- Job: cover the end of a turning axle and its belt pulley where they come through the outer face of a hollow plate. Fingers and direct spray must stay out. The space behind is drained.
- Datum: the plate's outer face, on the axle's axis. The face has a 52 mm hole.
- The pulley's 50 mm rim ends 3 mm below the face. Its 30 mm hub ends 6 mm above, and the axle's end screw 10.8 mm above.
- Four M4 threaded posts lie behind the 2 mm skin on a 32 mm radius, at 90, 150, 210 and 270 degrees from the line to the motor.
- The plate's edge comes within 38.1 mm of the axis.
- The end screw must be reachable with the cover in place.
- No load but knocks. 120 a year.

Everything to be covered is round and on one axis, so the cover is turned from 6061 bar, drilled and anodised. At this number a casting tool isn't worth making.

A 51.7 mm spigot centres it in the plate's hole. The spigot is 2 mm long and so stays 1 mm clear of the pulley's rim. The flange is 76 mm across, which takes the four screws and just stays inside the plate's edge. It is 7 mm thick.

The body has a 3 mm wall and a 46 mm bore, 8 mm clear of the hub all round. It tapers to a 28 mm opening on the axis, closed by a push-in cap. With the cap out, a key reaches the axle's screw. The cover stands 32 mm proud, more than the axle needs.

The model, in build123d:

```python
"""Drive cover."""

from functools import cache
from math import cos, radians, sin
from build123d import *

CLEAR = {3: 3.4, 4: 4.5, 5: 5.5, 6: 6.6, 8: 8.5}
LEAD = 0.5  # lead-in chamfer
UP = (Align.CENTER, Align.CENTER, Align.MIN)
OUTER_T = 2
HOUSING_D, HOUSING_L, HOUSING_FLANGE_D, HOUSING_FLANGE_T, HOUSING_SPAN, HOUSING_NOSE_D = 52, 32, 76, 7, 24, 34
HOUSING_R, HOUSING_ANGLES, HOUSING_WALL, HOUSING_PLUG_D, HOUSING_PLUG_L = 32, (90, 150, 210, 270), 3, 28, 2.5


def polar(r, angle, about=(0, 0)):
    return about[0] + r * cos(radians(angle)), about[1] + r * sin(radians(angle))


def turned(profile):
    """A piece revolved about z from its (radius, z) half section."""
    with BuildPart(mode=Mode.PRIVATE) as piece:
        with BuildSketch(Plane.XZ):
            Polygon(*profile, align=None)
        revolve(axis=Axis.Z)
    return piece.part


def lathe(outside, inside=None):
    """The half section between an outside and an inside contour, both with z rising."""
    return [*outside, *reversed(inside or [(0, outside[0][1]), (0, outside[-1][1])])]


FLANGE_R = HOUSING_FLANGE_D / 2
SPIGOT = HOUSING_D / 2 - 0.15
HOUSING_OUT = [(SPIGOT - LEAD, -OUTER_T), (SPIGOT, LEAD - OUTER_T), (SPIGOT, 0), (FLANGE_R, 0), (FLANGE_R, HOUSING_FLANGE_T - LEAD),  # z = 0 on the outer skin's face
               (FLANGE_R - LEAD, HOUSING_FLANGE_T), (HOUSING_D / 2, HOUSING_FLANGE_T), (HOUSING_D / 2, HOUSING_SPAN), (HOUSING_NOSE_D / 2, HOUSING_L)]
HOUSING_IN = [(HOUSING_D / 2 - HOUSING_WALL, -OUTER_T), (HOUSING_D / 2 - HOUSING_WALL, HOUSING_SPAN - 1), (HOUSING_PLUG_D / 2, HOUSING_L - HOUSING_PLUG_L), (HOUSING_PLUG_D / 2, HOUSING_L)]
HOUSING_HOLES = [polar(HOUSING_R, a) for a in HOUSING_ANGLES]


@cache
def make_drive_cover():
    with BuildPart() as cover:
        add(turned(lathe(HOUSING_OUT, HOUSING_IN)))
        with Locations(*HOUSING_HOLES):
            Cylinder(CLEAR[4] / 2, HOUSING_FLANGE_T, align=UP, mode=Mode.SUBTRACT)
    return cover.part


result = make_drive_cover()
```
